This is the hinge on which the upper jaw and the staple magazine of a hand tying tool swing. It passes through 4.0 mm holes in a frame 18.3 mm wide over its 1.5 mm walls, in an arm 15 mm wide just inside them, and in a magazine bracket 11.4 mm wide in the middle. The worst squeeze puts about 450 N across it, shared by the two frame walls; it is oiled daily, must come out for repair, and 60,000 are needed a year.

Load decides little here. A 3.85 mm shank has 11.6 mm² of section, and 450 N over two shear planes gives 19 MPa, so soft C10C is enough. It is cold headed and nickel plated.

The shank is 0.15 mm thinner than the holes, which leaves room for plating and oil and lets arm and bracket turn freely. A 7.2 mm head, 1.1 mm high with a slightly raised middle, rests on one wall. At the other end a groove 3.2 mm in diameter takes a standard E-clip, so the pin can be removed without damage. The groove starts 0.25 mm beyond the 18.3 mm grip, so the clip never pinches the frame. The tip goes on for 0.9 mm to back the clip and has a rounded edge for threading it through.

The part in FreeCAD (millimetres):

```python
"""Main pin."""

import math

import FreeCAD as App
import Part
from FreeCAD import Vector

PLAY = 0.15  # pins are so much thinner than their punched holes
FRAME_W = 18.3
PIVOT_D = 4
CLIPS = {4: (3.2, 7, 0.6)}  # DIN 6799 by pin: groove, outside, thickness
END_PLAY = 0.25  # of the pins under their clips


def pin_ends(d, grip):
    """Where a pin's groove and its tip lie."""
    neck = -grip - END_PLAY, -grip - END_PLAY - CLIPS[d][2] - 0.05
    return neck, neck[1] - 0.9


def make_pin(d, grip, head, high, crown):
    """A headed pin along -z with the groove for a DIN 6799 clip. The middle of its head is raised or sunk by crown."""
    neck, tip = pin_ends(d, grip)
    r = (d - PLAY) / 2
    groove_r = CLIPS[d][0] / 2
    k = math.sqrt(0.5)
    top = Part.makePolygon([
        Vector(0, 0, high + crown),
        Vector(0.22 * head, 0, high + crown),
        Vector(0.32 * head, 0, high),
        Vector(head / 2 - 0.4, 0, high),
    ])
    head_round = Part.Arc(
        Vector(head / 2 - 0.4, 0, high),
        Vector(head / 2 - 0.4 + 0.4 * k, 0, high - 0.4 + 0.4 * k),
        Vector(head / 2, 0, high - 0.4),
    ).toShape()
    side = Part.makePolygon([
        Vector(head / 2, 0, high - 0.4),
        Vector(head / 2, 0, 0),
        Vector(r, 0, 0),
        Vector(r, 0, neck[0]),
        Vector(groove_r, 0, neck[0]),
        Vector(groove_r, 0, neck[1]),
        Vector(r, 0, neck[1]),
        Vector(r, 0, tip + 0.3),
    ])
    tip_round = Part.Arc(
        Vector(r, 0, tip + 0.3),
        Vector(r - 0.3 + 0.3 * k, 0, tip + 0.3 - 0.3 * k),
        Vector(r - 0.3, 0, tip),
    ).toShape()
    end = Part.makePolygon([
        Vector(r - 0.3, 0, tip),
        Vector(0, 0, tip),
        Vector(0, 0, high + crown),
    ])
    profile = Part.Wire(top.Edges + [head_round] + side.Edges + [tip_round] + end.Edges)
    return Part.Face(profile).revolve(Vector(0, 0, 0), Vector(0, 0, 1), 360)


PINS = {"main": (PIVOT_D, FRAME_W, 7.2, 1.1, 0.3)}  # d, grip, head, its height and crown

result = make_pin(*PINS["main"])
Part.show(result)
```
